An optical readhead, 21 x 12.7 x 6 mm and 5 g, must look at a moving scale in a weld head with a set gap and angle, and without adjustment. This bracket holds it on the rear plate. From the plate's rear face and the shaft axis: the readhead's back is 18.1 mm to the side, its middle 32 mm behind the plate at shaft height, with two M3 threads ±7 mm along the shaft. The plate offers two 3 mm dowels standing out 4 mm, 21 mm to the side and ±7.5 mm in height, and two M3 threads 25.4 mm to the side and ±4 mm in height. Pillars limit the height to ±11.5 mm, a socket's hole starts 28.5 mm to the side, and solder contacts lie 45 mm behind the plate. It runs at up to 93 °C. 300 a year.

The gap and angle of the readhead come from machined faces, so the bracket is milled from 6061 rather than bent from sheet, whose angle would need setting.

It is an L, 22 mm wide to pass between the pillars. The foot is 6 mm thick and sits on the two dowels. One hole is round, and the other is a slot toward the first, so small errors in pitch don't prevent assembly. Two M3 screws hold it down.

The upright is 43 mm high, which leaves 2 mm to the solder contacts. The readhead lies in a channel 1 mm deep and 12.75 mm wide, with 0.05 mm of play, which keeps it parallel to the shaft. Behind the channel 4 mm of metal remain, enough to sink the two countersunk screws that hold the readhead from the back. The channel runs the full height, so the cutter passes straight through.

The part in build123d (millimetres):

```python
"""Sensor bracket. The foot lies on z = 0, and the readhead's seat is x = 0. y is the height above the shaft."""

from collections import namedtuple
from build123d import *

Screw = namedtuple("Screw", "d pitch core clear")
M3 = Screw(3, 0.5, 2.5, 3.4)
SINK_D = 6.3
SINK_HOLE = 3.9
BREAK = 0.3
Dowel = namedtuple("Dowel", "d pilot tight slip")
DOWEL3 = Dowel(3, 2.8, 2.98, 3.02)
DOWEL_ROOM, DOWEL_SLOT = 1, 0.6  # the drill goes deeper than the reamer; the second dowel of a pair lies in a slot, so much longer than wide
HEIGHT = 50.8
SHAFT_Y, SHAFT_Z = 23, HEIGHT / 2
PLATE_T = 13.7
SPIGOT_L = 12.3
PLATE_BACK = -PLATE_T - SPIGOT_L
HEAD_X = -58
HEAD_H = 12.7
HEAD_T = 6
HEAD_GAP = 1.5
HEAD_SCREWS = (-7, 7)
SCALE_T = 1.1
SCALE_SEAT = 0.5
HOLDER_FACE = -10
HEAD_BACK_Y = SHAFT_Y + HOLDER_FACE + SCALE_SEAT - SCALE_T - HEAD_GAP - HEAD_T
UPRIGHT_L, UPRIGHT_T, UPRIGHT_H, HEAD_SEAT, HEAD_PLAY = 43, 4, 22, 1, 0.05
FOOT_Y, FOOT_T = -5.5, 6
FOOT_SCREWS = [(-2.4, SHAFT_Z + j * 4) for j in (-1, 1)]
FOOT_DOWELS = [(2, SHAFT_Z + j * 7.5) for j in (-1, 1)]
FOOT_DOWEL_HOLE = 4.5
TOP = (Align.CENTER, Align.CENTER, Align.MAX)
FRONT = (1, 0, 0)
DOWN = (0, 0, -1)


def facing(point, way):
    """A place whose z points out of a face."""
    return Plane(point, x_dir=(0, 1, 0) if way[0] else (1, 0, 0), z_dir=way).location


def blind(d, deep):
    Cylinder(d / 2, deep, align=TOP, mode=Mode.SUBTRACT)


def mouth(d, wide):
    """A 90 degree countersink from d to wide."""
    Cone(d / 2, wide / 2, (wide - d) / 2, align=TOP, mode=Mode.SUBTRACT)


def countersunk(deep):
    blind(SINK_HOLE, deep)
    mouth(SINK_HOLE, SINK_D)


def reamed(dowel, d, deep, room=DOWEL_ROOM):
    blind(d, deep)
    blind(dowel.pilot, deep + room)


def dowel_slot(dowel, deep, angle):
    """For the second dowel of a pair; it points at the first."""
    with Locations(Rot(Z=angle)):
        Box(DOWEL_SLOT, dowel.slip, deep, align=TOP, mode=Mode.SUBTRACT)
        with GridLocations(DOWEL_SLOT, 0, 2, 1):
            blind(dowel.slip, deep)


screws, dowels = ([(HEAD_BACK_Y - y, z - SHAFT_Z, 0) for y, z in holes] for holes in (FOOT_SCREWS, FOOT_DOWELS))
with BuildPart() as bracket:
    with BuildSketch(Plane.XZ), Locations((-HEAD_SEAT, 0)):
        Rectangle(HEAD_SEAT + HEAD_BACK_Y - FOOT_Y, FOOT_T, align=Align.MIN)
        Rectangle(HEAD_SEAT + UPRIGHT_T, UPRIGHT_L, align=Align.MIN)
    extrude(amount=UPRIGHT_H / 2, both=True)
    Box(2 * HEAD_SEAT, HEAD_H + HEAD_PLAY, UPRIGHT_L, align=(Align.MAX, Align.CENTER, Align.MIN), mode=Mode.SUBTRACT)
    with Locations(*[facing((UPRIGHT_T, 0, PLATE_BACK - HEAD_X + x), FRONT) for x in HEAD_SCREWS]):
        countersunk(UPRIGHT_T)
    with Locations(*[facing(at, DOWN) for at in screws]):
        blind(M3.clear, FOOT_T)
    with Locations(facing(dowels[0], DOWN)):
        reamed(DOWEL3, DOWEL3.slip, FOOT_DOWEL_HOLE, DOWEL_ROOM / 2)
        mouth(DOWEL3.slip, DOWEL3.d + 2 * BREAK)
    with Locations(facing(dowels[1], DOWN)):
        dowel_slot(DOWEL3, FOOT_DOWEL_HOLE, 90)

result = bracket.part
```
